- Job: the touch key on a toy robot's forehead. A finger is sensed through it by a copper foil behind; nothing moves.
- Crest: the white ABS part that surrounds it, 1.6 mm thick and domed. Its opening follows a triangle, point down, 22 mm wide at the top and 17.1 mm high before its corners are rounded to 3 mm. Its two slanting sides bow out by 1.1 mm. These sizes are square to the direction in which the key goes in, from behind.
- The opening is 0.12 mm larger than that all round.
- Foil: 0.3 mm thick, a triangle 10.8 × 8.8 mm before rounding. It must lie flat, with no more than 3 mm of plastic in front of it.
- A child must not be able to pull the key out or push it in.
- It should read as a dark button with a frame.
- 100,000 a year.

Since nothing moves, the key can be one solid piece. Black ABS gives the dark button without paint, does not screen the foil, and glues well to the crest.

The key fills the opening and stands 0.3 mm proud of the dome, so a finger finds it. Behind the crest's wall a flange reaches 0.9 mm beyond the outline along the top and both sides. At the lower point the wall runs almost in the direction in which the key goes in and leaves no room for it: the flange narrows from about 3.5 mm either side of the point and is gone in the middle 3 mm. The flange stops the key from being pulled out, carries the glue and hides the moulding gate. The glue alone holds it against a push, so that wants a test.

A pocket in the back ends in a flat floor for the foil. The dome above leaves between 2 and 3 mm of plastic, inside the limit.

A groove 0.8 mm wide and about 0.6 mm deep runs round the front and separates a frame from the pad. The sides have 1° of draft, matched by the opening.

The model, in FreeCAD:

```python
"""Key."""

import FreeCAD as App
import Part
from FreeCAD import Vector
from math import cos, hypot, radians, sin, sqrt, tan

DRAFT = 1.0
HEAD_ARC = 45.4
HEAD_OFFSET = 4.7
HEAD_R = HEAD_ARC + HEAD_OFFSET
CREST_LEAN = 58
CREST_BASE = 38
CREST_ROWS = [(15, 3.8, 45.8, 2.7), (18.5, 6.3, 49.1, 2.7), (22, 8.8, 51.7, 2.7), (26, 11.3, 52.9, 2.7), (31, 13.6, 53.4, 2.7), (38, 15.8, 53.5, 2.6), (48, 17.8, 53.8, 2.3), (61, 19.4, 54.6, 2),
              (75, 20.4, 55.8, 1.8), (88, 20.6, 56.2, 1.7), (99, 19.4, 55, 1.7), (109, 16.9, 52.1, 1.7), (118, 13.4, 48.4, 1.8), (126, 9.4, 45, 1.9), (132, 5.9, 42.4, 2)]  # angle up from the face, half width, radius, fullness
CREST_WALL = 1.6
KEY_CORNERS, KEY_BULGE, KEY_ROUND, KEY_SLOPE = [(-11, -14.1), (0, -31.2), (11, -14.1)], 1.1, 3, 34
KEY_BACK, KEY_POCKET = 50.8, 3.2


def rad(angle):
    return cos(radians(angle)), sin(radians(angle))


def key_at(height):
    """The key's frame in the crest, at a height along its normal."""
    turn = App.Rotation(Vector(1, 0, 0), CREST_LEAN - KEY_SLOPE)
    return App.Placement(turn.multVec(Vector(0, 0, height)), turn)


def beyond(place):
    """All that lies on the side to which the plane looks."""
    return Part.makeBox(500, 500, 250, Vector(-250, -250, 0)).transformed(place.toMatrix())


def mirrored(points):
    return [(-x, y) for x, y in points]


def quadrant(power):
    """Points of a quarter section from its foot to its top: power 2 is an ellipse, more is fuller, less has a ridge."""
    return [(c / (c**power + s**power) ** (1 / power), s / (c**power + s**power) ** (1 / power)) for c, s in map(rad, range(0, 91, 15))]


def arch(lean, half, base, top, quarter):
    """A section that stands at the height base over the x axis, leaning forward."""
    turn = App.Rotation(Vector(1, 0, 0), lean)
    points = [turn.multVec(Vector(half * u, 0, base + (top - base) * v)) for u, v in quarter + mirrored(quarter)[-2::-1]]
    curve = Part.BSplineCurve()
    curve.interpolate(Points=points, Parameters=[float(k) for k in range(len(points))])
    return Part.Wire([curve.toShape(), Part.LineSegment(points[-1], points[0]).toShape()])


def grown(rows, grow, step=1.0):
    """Rows (station, half width, top) moved out by grow, square to the surface; step is the length of one station."""
    out = []
    for k, (at, half, top, *more) in enumerate(rows):
        a, b = rows[max(k - 1, 0)], rows[min(k + 1, len(rows) - 1)]
        run = (b[0] - a[0]) * step
        out.append((at, half + grow * hypot(1, (b[1] - a[1]) / run), top + grow * hypot(1, (b[2] - a[2]) / run), *more))
    return out


def hump(grow=0.0):
    rows = [row for row in grown(CREST_ROWS, grow, radians(HEAD_R)) if row[1] > 1 and row[2] > CREST_BASE + 2]
    sections = [arch(CREST_LEAN - angle, half, CREST_BASE - grow / 2, top, quadrant(power)) for angle, half, top, power in rows]
    return Part.makeLoft(sections, True, False, False, 8)


def key_outline(grow, z):
    """The key's triangle, with full sides and round corners."""
    left, tip = Vector(*KEY_CORNERS[0]), Vector(*KEY_CORNERS[1])
    chord = tip - left
    side_r = (chord.Length**2 / 4 + KEY_BULGE**2) / (2 * KEY_BULGE)
    out = Vector(chord.y, -chord.x, 0).normalize()
    centre = (left + tip) * 0.5 - out * (side_r - KEY_BULGE)

    # centres of the round corners
    reach = side_r - KEY_ROUND
    y = left.y - KEY_ROUND
    upper = Vector(centre.x - sqrt(reach**2 - (y - centre.y) ** 2), y, 0)
    lower = Vector(0, centre.y - sqrt(reach**2 - centre.x**2), 0)

    # ends and middles of the arcs, from the top left to the tip
    r = KEY_ROUND + grow
    up = Vector(0, 1, 0)
    upper_out = (upper - centre).normalize()
    lower_out = (lower - centre).normalize()
    half = [
        upper + up * r,
        upper + (up + upper_out).normalize() * r,
        upper + upper_out * r,
        centre + out * (side_r + grow),
        lower + lower_out * r,
        lower - up * r,
    ]
    half = [(p.x, p.y) for p in half]
    points = [Vector(px, py, z) for px, py in half + mirrored(half)[-2::-1]]
    edges = [Part.Arc(*points[k:k + 3]).toShape() for k in range(0, 10, 2)]
    edges.append(Part.LineSegment(points[-1], points[0]).toShape())
    return Part.Wire(edges)


def key_prism(grow):
    """The key's outline, grown, run through the crest along its lean, with draft."""
    return Part.makeLoft([key_outline(grow + (KEY_BACK - z) * tan(radians(DRAFT)), z) for z in (30, 56)], True, True)


key = key_prism(0).common(hump(0.3))
key = key.fuse(key_prism(0.9).common(hump(-CREST_WALL))).removeSplitter()  # the flange lies behind the crest's wall
key = key.common(beyond(key_at(KEY_BACK - KEY_POCKET)))
key = key.cut(key_prism(-1.2).cut(key_prism(-2)).cut(hump(-0.3)))  # between bezel and pad
key = key.cut(key_prism(-2.3).cut(beyond(key_at(KEY_BACK))))  # pocket for the touch foil

result = key.removeSplitter()
Part.show(result)
```
